The gear wanted here takes torque from a small pinion and passes it to another pinion fixed in its middle. The difficulty is a fixed tower that stands in the way.

Take the tower's top as z = 0, on the gear's axis. The tower is 6.4 mm across, and 10 mm below z = -3.1. The gear's own hardened pinion turns just above it: its stub of 15 shortened teeth, 6.05 mm over the tips, runs from 0.1 up to a shoulder at 2.2. The stub's end must stay proud, as it takes the thrust.

On a parallel axis 15 mm away are, from below: a wheel with its top at -5.95; the driving pinion, 15 teeth, module 0.4, 20°, shift +0.3, from -5.95 to -3.25; a gear 11.8 mm across from -3.2 to 3.1; and a large wheel above that. The axes float 0.2 endwise.

The ratio is 4:1, torque 0.56 N m at stall, speed 527 rpm. 10,000 a year, greased.

The teeth must run about 4 mm below the place where the wheel can be held, with a tower between. So the wheel is a hat: a toothed brim low down, and a crown that reaches over the tower to the pinion.

The ratio gives 60 teeth, with a shift of -0.3. The brim is 2 mm thick, from z = -5.6 to -3.6, between the wheel below and the gear above. The crown is 16 mm outside, which passes the 11.8 mm gear with 15 - 5.9 - 8 = 1.1 mm to spare. Its 13 mm bore leaves 1.5 mm round the tower.

The load is 0.56 / 0.012 = 47 N, about 175 MPa at the tooth root with a form factor of 3. Brass C360 bears that and turns and hobs quickly. It is also soft enough for the pinion's hard teeth to bite into its 6 mm hole, 0.05 mm tight. The roof is 2 mm thick there and leaves 0.1 mm of stub proud.

The part in FreeCAD (millimetres):

```python
"""Wheel B. A hat whose crown clears the tower. Here z = 0 is the brim's underside, 5.6 below the tower's top."""

import math
import FreeCAD as App
import Part
from FreeCAD import Vector

LEAD_IN = 0.3


class Gear:
    def __init__(self, module, teeth, shift, face, backlash, sink=0, pressure=20):
        self.module = module
        self.teeth = teeth
        self.shift = shift
        self.face = face
        self.backlash = backlash
        self.sink = sink
        self.pressure = pressure


WHEEL_B = Gear(0.4, 60, -0.3, 2, 0.025)
BORE_CHAMFER = 0.15
STUB_D = 6
HAT_D, HAT_BORE, HAT_H, HAT_ROOF = 16, 13, 7.8, 2


def tip_d(gear):
    return gear.module * (gear.teeth + 2 + 2 * gear.shift)


def root_d(gear):
    return tip_d(gear) - 4.5 * gear.module - 2 * gear.sink


def polar(radius, angle):
    return Vector(radius * math.cos(angle), radius * math.sin(angle), 0)


def gear_outline(gear):
    """Involute teeth, the first on +x."""
    pressure = math.radians(gear.pressure)
    pitch_r = gear.module * gear.teeth / 2
    base_r, root_r, tip_r = pitch_r * math.cos(pressure), root_d(gear) / 2, tip_d(gear) / 2
    thickness = gear.module * (math.pi / 2 + 2 * gear.shift * math.tan(pressure)) - gear.backlash
    start_r, step = max(base_r, root_r), 2 * math.pi / gear.teeth

    def half_angle(r):
        roll = math.acos(min(base_r / r, 1))
        return thickness / (2 * pitch_r) + math.tan(pressure) - pressure - math.tan(roll) + roll

    radii = [start_r + (tip_r - start_r) * (k / 4) ** 1.5 for k in range(5)]
    foot = half_angle(start_r)
    tooth = []
    for side in (1, -1):
        flank = Part.BSplineCurve()
        flank.interpolate([polar(r, side * half_angle(r)) for r in radii])
        tooth.append(flank.toShape())
        if start_r > root_r:
            tooth.append(Part.LineSegment(polar(root_r, side * foot), polar(start_r, side * foot)).toShape())
    tooth.append(Part.Arc(polar(tip_r, -half_angle(tip_r)), polar(tip_r, 0), polar(tip_r, half_angle(tip_r))).toShape())
    tooth.append(Part.Arc(polar(root_r, foot), polar(root_r, step / 2), polar(root_r, step - foot)).toShape())
    rim = [edge.rotated(Vector(0, 0, 0), Vector(0, 0, 1), 360 * k / gear.teeth) for k in range(gear.teeth) for edge in tooth]
    return Part.Face(Part.Wire(Part.sortEdges(rim)[0]))


def round_edges(shape, diameter, *heights):
    """The full circles of that diameter at those heights."""
    circles = [e for e in shape.Edges if isinstance(e.Curve, Part.Circle) and e.isClosed() and abs(2 * e.Curve.Radius - diameter) < 1e-4]
    return [e for e in circles if any(abs(e.Curve.Center.z - z) < 1e-4 for z in heights)]


wheel = Part.makeCylinder(HAT_D / 2, HAT_H)
wheel = wheel.makeChamfer(LEAD_IN, round_edges(wheel, HAT_D, HAT_H))
wheel = wheel.fuse(gear_outline(WHEEL_B).extrude(Vector(0, 0, WHEEL_B.face))).removeSplitter()
wheel = wheel.cut(Part.makeCylinder(HAT_BORE / 2, HAT_H - HAT_ROOF))
wheel = wheel.cut(Part.makeCylinder(STUB_D / 2, HAT_H + 2, Vector(0, 0, -1)))
wheel = wheel.makeChamfer(BORE_CHAMFER, round_edges(wheel, STUB_D, HAT_H))

result = wheel
Part.show(result)
```
